- 150 a year, for the vacuum chamber of a sputter coater.
- It lies between the coating space and the collar below, whose 110 mm bore leads to the pump. It keeps sputtered metal and dropped bits out, and lets gas pass through at least 2500 mm².
- Datum: the chamber's axis and the collar's top face.
- It rests on four spacers, 11 mm across and 10 mm high, over M3 threads on a 130 mm circle at 45° to the fore-and-aft line.
- Round it stands a glass tube of 153 mm bore. The tube's lower gasket has a 143 mm bore, and lifts off upward with the glass.
- Through it pass two turning posts of 13 mm, on the axis and 42 mm behind it, and a fixed gas pipe of 8 mm, 42 mm to the right.
- It meets argon plasma, and vacuum down to 0.00001 mbar, and is taken out with hand tools and scoured.

The gasket sets the diameter. At 141 mm the disc leaves 1 mm all round inside the 143 mm gasket, so the glass lifts out while the baffle stays. Above the gasket, the ring between disc and glass is 6 mm wide: π/4 × (153² − 141²) = 2770 mm² for gas.

The disc laps the collar's bore by 15.5 mm all round. Metal from above therefore has no straight way down, except through the clearances at the posts and the gas pipe. The posts' holes are 17 mm, 2 mm clear of each turning post. The gas pipe stands still, so its 9 mm hole leaves only 0.5 mm.

It is flat 1.5 mm stainless 304, cut by laser. The sheet carries little but its own weight, and bare stainless bears scouring and gives the vacuum no paint or plating to shed. Four 3.4 mm holes take the screws.

CAD program (FreeCAD, mm):

```python
"""Baffle. Its underside is at z = 0, 10 mm above the collar's top face; x points to the rear and y to the left."""

import math
import FreeCAD as App
import Part
from FreeCAD import Vector

CLEAR = {3: 3.4, 4: 4.5, 5: 5.5, 8: 8.5}


def polar(radius, angle):
    return radius * math.cos(math.radians(angle)), radius * math.sin(math.radians(angle))


def circle_of(d, count, z, start=0):
    return [Vector(*polar(d / 2, start + 360 * k / count), z) for k in range(count)]


BAFFLE_D = 141
BAFFLE_T = 1.5
BAFFLE_SCREWS = circle_of(130, 4, 0, 45)
RISER_Y = -42
RISER_D = 8
SHUTTER_X = 42
DRIVES = [Vector(0, 0, 0), Vector(SHUTTER_X, 0, 0)]  # stage, shutter


def drill(shape, places, d, depth):
    return shape.cut([Part.makeCylinder(d / 2, depth, place) for place in places])


baffle = Part.makeCylinder(BAFFLE_D / 2, BAFFLE_T)
baffle = drill(baffle, BAFFLE_SCREWS, CLEAR[3], BAFFLE_T)
baffle = drill(baffle, DRIVES, 17, BAFFLE_T)
baffle = drill(baffle, [Vector(0, RISER_Y, 0)], RISER_D + 1, BAFFLE_T)

result = baffle
Part.show(result)
```
